The slanted legs of a rover's side frames are flat panels, 3.04 mm thick and 120 mm wide, under a 0.91 mm outer skin. They bend too easily sideways. This piece goes on a leg's inner face and stiffens it. Take the leg's middle as the datum: panel and skin share two rows of eight 10.2 mm holes, 45 mm either side of the centre line, at 57 mm pitch. The panel alone also has two lightening slots on the centre line, 66 mm wide and 198 mm long, with their middles 112 mm above and below the datum. Three of the rover's four legs take this piece; on two of them a brace 3 mm thick meets the piece on the centre line, 16 mm inboard of the panel, from 32 mm below the middle to 12 mm above it. Assume 380 N pushing sideways at the middle: a quarter of the rover's weight on Venus, 333 N, and 14 % over. It works at 462 °C and mass counts. Six are needed a year.

A flat strip would add almost nothing sideways, so the sheet has to stand off the panel. I bend 1.52 mm titanium grade 2 into a hat, 16 mm deep to meet the brace and 56 mm wide at the crown. The panel's slots are wider than the hat, so it is the skin behind them that closes the box. The flanges run out to the full 120 mm and have 28 mm flats, which puts the rivet rows 1 mm from their middle.

The length is 434 mm, 17.5 past the last holes. Taken alone and supported at its ends, the hat sees 35.8 N m at the nearest pair of holes. With a second moment of about 7,900 mm⁴ there, that is 39 MPa.

It is laser-cut and bent on the brake. All four bends are 4 mm inside: bent cold, grade 2 of this thickness needs about twice its thickness, 3.04 mm, or it may crack. A 2 mm radius, only 1.3 times the thickness, would leave 30 mm flats and 37 MPa, but 28 mm still seats the rivets, and 2 MPa is a small price for sound bends. The sixteen holes are drilled afterwards from the jig, because bending would shift them against the panel's. Rivets of 10 mm hold skin, panel and hat together.

The model, in CadQuery:

```python
"""Beam stiffener."""

import cadquery as cq

SHEET = 1.52
BEAM_W = 120
RIVET_D = 10
RIVET_PITCH = 57
RIVET_ROW = 45
SLANT_RIVETS = 8
RIVET_HOLE = RIVET_D + 0.2
HAT_L = 434
HAT_W = 56
HAT_H = 16
HAT_R = 4  # inside its bends; bent cold, titanium grade 2 needs about twice the sheet's thickness

B = HAT_R + SHEET

half = (
    cq.Workplane("YZ")
    .moveTo(0, HAT_H)
    .lineTo(HAT_W / 2 - B, HAT_H)
    .tangentArcPoint((HAT_W / 2, HAT_H - B), relative=False)
    .lineTo(HAT_W / 2, B)
    .tangentArcPoint((HAT_W / 2 + HAT_R, SHEET), relative=False)
    .lineTo(BEAM_W / 2, SHEET)
    .lineTo(BEAM_W / 2, 0)
    .lineTo(HAT_W / 2 + HAT_R, 0)
    .tangentArcPoint((HAT_W / 2 - SHEET, B), relative=False)
    .lineTo(HAT_W / 2 - SHEET, HAT_H - B)
    .tangentArcPoint((HAT_W / 2 - B, HAT_H - SHEET), relative=False)
    .lineTo(0, HAT_H - SHEET)
    .close()
    .extrude(HAT_L / 2, both=True)
)

rivets = (
    cq.Workplane("XY")
    .rarray(RIVET_PITCH, 2 * RIVET_ROW, SLANT_RIVETS, 2)
    .circle(RIVET_HOLE / 2)
    .extrude(SHEET)
)

result = half.mirror("XZ", union=True).cut(rivets)
```
